- Joins a drone motor's magnet-carrying steel ring to its shaft, and carries the propeller on top.
- Heights are from the motor's foot.
- Shaft: 12 mm, pressed in from above. Its 16 mm head rests on the bell at 49 mm and centres the propeller hub.
- Propeller hub: sits at 49 mm, four M4 screws on a 20 mm square.
- Steel ring: 90 mm outside, 86 mm bore, top edge at 45 mm.
- Upper bearing: the inner ring's top is at 35 mm and 18.4 mm across. Only this ring may be touched.
- Fixed parts below: a 40 mm boss up to 39 mm, and coils up to 40 mm.
- Turns at up to 3,800 rpm, with 10 N m peak torque and 162 N of upward pull.
- The coils need air, and rain must get out.
- 600 a year.

Shaft bore and ring seat must run true to each other, so the bell is turned from 6061 billet with both cut in one chucking. Spokes and threads are milled afterwards.

The rim has a shoulder that rests on the steel ring and an 85.94 mm spigot inside it, which leaves 0.06 mm for the bond. A 17 mm nose reaches down to the bearing's inner ring and stays clear of the outer one.

Between hub and rim the web is 4.5 mm thick and lies 3 mm above the coils. Six windows let air and water through and leave spokes 7 mm wide. At 10 N m each spoke sees 10,000 / 39 / 6 = 43 N at its outer end. Over 16 mm that bends it to about 19 MPa, even as a plain cantilever.

The hub is 8.5 mm deep, for the four M4 threads. The recess under the web also takes balancing putty.

The part in CadQuery (millimetres):

```python
"""Motor bell."""

import cadquery as cq

MOTOR_D = 90
SHAFT_D = 12
UPPER_BEARING, UPPER_BEARING_Z = (32, 10, 18.4), 25  # 6201
CLIP_Z = UPPER_BEARING_Z + UPPER_BEARING[1]
RING_BORE = 86
RING_TOP = 45
RING_PLAY = 0.06
BELL_SKIRT_Z, BELL_UNDER, BELL_TOP = 40.5, 43, 47.5
BELL_HUB_D, BELL_HUB_Z, BELL_NOSE_D = 40, (BELL_SKIRT_Z, 49), 17
BELL_SPOKES, SPOKE_W, BELL_WINDOW_R = 6, 7, (23, 39)
CUTTER_R = 3.2  # inside corners of milled pockets
HUB_SCREWS = [(x, y) for x in (-10, 10) for y in (-10, 10)]


def lathe(*profile):
    """A round piece from its half section: (radius, z)."""
    return cq.Workplane("XZ").polyline(profile).close().revolve(360, (0, 0), (0, 1))


BELL_SEAT = (RING_BORE - RING_PLAY) / 2
BELL_UPPER = [(BELL_HUB_D / 2, BELL_HUB_Z[1]), (BELL_HUB_D / 2 + 1.5, BELL_TOP), (MOTOR_D / 2 - 1.5, BELL_TOP), (MOTOR_D / 2, BELL_TOP - 1.5)]
BELL_RIM = [(MOTOR_D / 2, RING_TOP), (BELL_SEAT, RING_TOP), (BELL_SEAT, BELL_SKIRT_Z + 0.6), (BELL_SEAT - 0.3, BELL_SKIRT_Z)]
BELL_LOWER = [(BELL_HUB_D / 2, BELL_HUB_Z[0]), (BELL_NOSE_D / 2, BELL_HUB_Z[0]), (BELL_NOSE_D / 2, CLIP_Z)]
BELL_MOUTH = [(SHAFT_D / 2 + 0.3, BELL_HUB_Z[1]), (SHAFT_D / 2, BELL_HUB_Z[1] - 0.8)]  # leads the shaft in
BELL_RECESS = (BELL_HUB_D / 2, RING_BORE / 2 - 2.5)


def bell_windows():
    windows = cq.Workplane("XY").circle(BELL_WINDOW_R[1]).circle(BELL_WINDOW_R[0]).extrude(BELL_HUB_Z[1])
    # each bar makes two opposite spokes
    bar = cq.Workplane("XY").box(MOTOR_D, SPOKE_W, 3 * BELL_HUB_Z[1])
    for i in range(BELL_SPOKES // 2):
        windows = windows.cut(bar.rotate((0, 0, 0), (0, 0, 1), i * 360 / BELL_SPOKES))
    return windows.edges("|Z").fillet(CUTTER_R)


bell = lathe(
    *BELL_UPPER,
    *BELL_RIM,
    (BELL_RECESS[1], BELL_SKIRT_Z),
    (BELL_RECESS[1], BELL_UNDER),
    (BELL_RECESS[0], BELL_UNDER),
    *BELL_LOWER,
    (SHAFT_D / 2, CLIP_Z),
    *reversed(BELL_MOUTH),
).cut(bell_windows())

screw_holes = (
    cq.Workplane("XY", origin=(0, 0, BELL_HUB_Z[1]))
    .pushPoints(HUB_SCREWS)
    .circle(4 / 2)
    .extrude(BELL_HUB_Z[0] - BELL_HUB_Z[1])
)

result = bell.cut(screw_holes)
```
